A three-pole fused switch holds each of its fuses in two sprung clips, which also carry the current. Design the clip.

- Fuse: Class H, 60 A, 600 V, with ferrules 27 mm in diameter. Its axis lies 19 mm above the clip's seat.
- The clips' middles are 124 mm apart. Each must be at least 15.9 mm wide along the fuse, with 106.4 to 108.7 mm free between the two.
- Seat: a flat copper strap, with two 3.2 mm holes 7 mm apart along the fuse's axis, centred under the clip.
- A fuse stop begins 8.6 mm outward from the clip's middle. Insulating walls stand at least 18 mm to each side of the fuse's axis.
- The fuse goes in and comes straight up by hand, without tools.
- 60 A continuously, at no more than 2.5 A/mm². Indoors, dry.
- 9,000 a year. Tooling must pay back within two years.

The clip must be spring and conductor at once, so it is phosphor bronze, silver plated. At 9,000 a year a progressive die forms it from 1.2 mm strip.

The strip is 16 mm wide. That meets the 15.9 mm, leaves 124 - 16 = 108 mm between the clips and stays 0.6 mm off the fuse stop. Two legs share the current: 60 / (2 x 16 x 1.2) = 1.6 A/mm².

Each leg follows the ferrule from 22 degrees below its middle to 10 degrees above. With the fuse in, the throat above it is 26 mm wide, so the 27 mm ferrule snaps home and cannot drift up. The lips then flare to about 32 mm, to guide the fuse in by hand. The legs are formed leaning in 1.5 degrees further than they stand on the fuse, which gives the contact its pressure.

The flat between the legs takes two 3 mm rivets.

The part in CadQuery (millimetres):

```python
"""Fuse clip. Each leg wraps the ferrule from below its middle to above it, then flares.
Drawn as it stands on the fuse: free, each leg leans in 1.5 degrees more, and the die must form it so."""

from math import cos, radians, sin, tan
import cadquery as cq

CLIP_T = 1.2
SMALL_RIVET = 3
RIVET_PLAY = 0.2
CONTACT_W = 16
RIVET_PITCH = 7
FERRULE_D = 27
FUSE_H = 19  # its axis above the straps


def polar(r, angle):
    return cq.Vector(r * cos(radians(angle)), r * sin(radians(angle)), 0)


def holes(d, places, depth):
    """Round holes that reach both ways from the XY plane."""
    return (
        cq.Workplane("XY", origin=(0, 0, -depth))
        .pushPoints(places)
        .circle(d / 2)
        .extrude(2 * depth)
    )


def bent(line, t, width, radii):
    """A strip bent along a centre line in YZ, half of its width to each side of the plane. Radii are inside radii."""
    points = [cq.Vector(y, z, 0) for y, z in line]
    runs = [(b - a).normalized() for a, b in zip(points, points[1:])]
    normals = [cq.Vector(-d.y, d.x, 0) for d in runs]
    mitres = [(m + n) * (1 / (1 + m.dot(n))) for m, n in zip(normals, normals[1:])]
    mitres = [normals[0]] + mitres + [normals[-1]]
    left = [p + m * (t / 2) for p, m in zip(points, mitres)]
    right = [p - m * (t / 2) for p, m in zip(points, mitres)]

    strip = (
        cq.Workplane("YZ")
        .workplane(offset=-width / 2)
        .polyline([(p.x, p.y) for p in left + right[::-1]])
        .close()
        .extrude(width)
    )
    for i, r in enumerate(radii, 1):
        inside, outside = left[i], right[i]
        if runs[i - 1].cross(runs[i]).z < 0:  # a bend to the right
            inside, outside = outside, inside
        for p, radius in [(inside, r), (outside, r + t)]:
            corner = cq.selectors.NearestToPointSelector((0, p.x, p.y))
            strip = strip.edges(corner).fillet(radius)
    return strip


def rivet_pair(x, y=0):
    return [(x - RIVET_PITCH / 2, y), (x + RIVET_PITCH / 2, y)]


def spring_clip(half, radii, t):
    """A U of spring strip on two rivets, from the right half of its centre line."""
    line = [(-x, z) for x, z in reversed(half)] + half
    clip = bent(line, t, CONTACT_W, radii[::-1] + radii)
    return clip.cut(holes(SMALL_RIVET + RIVET_PLAY, rivet_pair(0), depth=2 * t))


below, above, r = 22, 10, (FERRULE_D + CLIP_T) / 2
belly = cq.Vector(0, FUSE_H, 0) + polar(r / cos(radians(below + above) / 2), (above - below) / 2)
heel = belly.x - (belly.y - CLIP_T / 2) * tan(radians(below))
throat = belly + polar(6.5, 90 + above)
lip = throat + polar(6, 60)
half = [(heel, CLIP_T / 2)] + [(p.x, p.y) for p in (belly, throat, lip)]

result = spring_clip(half, [3 * CLIP_T, FERRULE_D / 2, 2 * CLIP_T], CLIP_T)
```
